A small biped's pelvis has a front wall that carries the hip servos and a rear wall that carries their idler bearings. Four of these parts per servo tie the walls together, in line with the servo's flange screws.

What it meets:
- The facing surfaces of the two walls, 28 mm apart.
- In front, an M2 screw that also holds the servo and reaches 3 mm past the wall.
- At the rear, an M2 screw that reaches 4 mm past the wall.
- The servo case, 3.75 mm from the screw's axis.

At servo stall about 20 N acts sideways at the front end. The robot is used indoors. Students must be able to take the servo out and refit it. Sixteen are needed a year.

This is a 28 mm rod with an M2 thread in each end. The faced length sets the distance between the walls, and with it the distance from the servo's horn to its idler.

I choose free-cutting brass C360, which drills and taps cleanly at M2 and stands repeated refitting. At 4.5 mm diameter it leaves 1.5 mm to the servo case.

If one standoff took its 20 N as a plain cantilever, the moment would be 560 N mm. On the threaded end's 8.6 mm³ that is 65 MPa, low for this brass.

The threads are 6.5 mm deep in holes drilled to 8.5 mm, so neither screw can bottom before it clamps its wall. A 0.3 mm lead-in at each end helps the screw start where it is hard to see.

The part in FreeCAD (millimetres):

```python
"""Pelvis standoff."""

import FreeCAD as App
import Part
from FreeCAD import Vector

M2 = 2.0
M25 = 2.5
TAP_DRILL = {M2: 1.6, M25: 2.05}
LEAD_IN = 0.3
STANDOFF_D = 4.5
STANDOFF_THREAD, STANDOFF_DRILLED = 6.5, 8.5  # from each end: depth of the M2 thread, depth of the drilled hole
PELVIS_STANDOFF = 28.0
diameter = STANDOFF_D
length = PELVIS_STANDOFF

core, point = TAP_DRILL[M2] / 2, 0.5
part = Part.makeCylinder(diameter / 2, length)
hole = Part.makeCone(M2 / 2 + LEAD_IN, M2 / 2, LEAD_IN).multiFuse([
    Part.makeCylinder(M2 / 2, STANDOFF_THREAD - LEAD_IN, Vector(0, 0, LEAD_IN)),
    Part.makeCylinder(core, STANDOFF_DRILLED - STANDOFF_THREAD, Vector(0, 0, STANDOFF_THREAD)),
    Part.makeCone(core, 0, point, Vector(0, 0, STANDOFF_DRILLED)),
])
part = part.cut(hole)
part = part.cut(hole.mirror(Vector(0, 0, length / 2), Vector(0, 0, 1)))

result = part.removeSplitter()
Part.show(result)
```
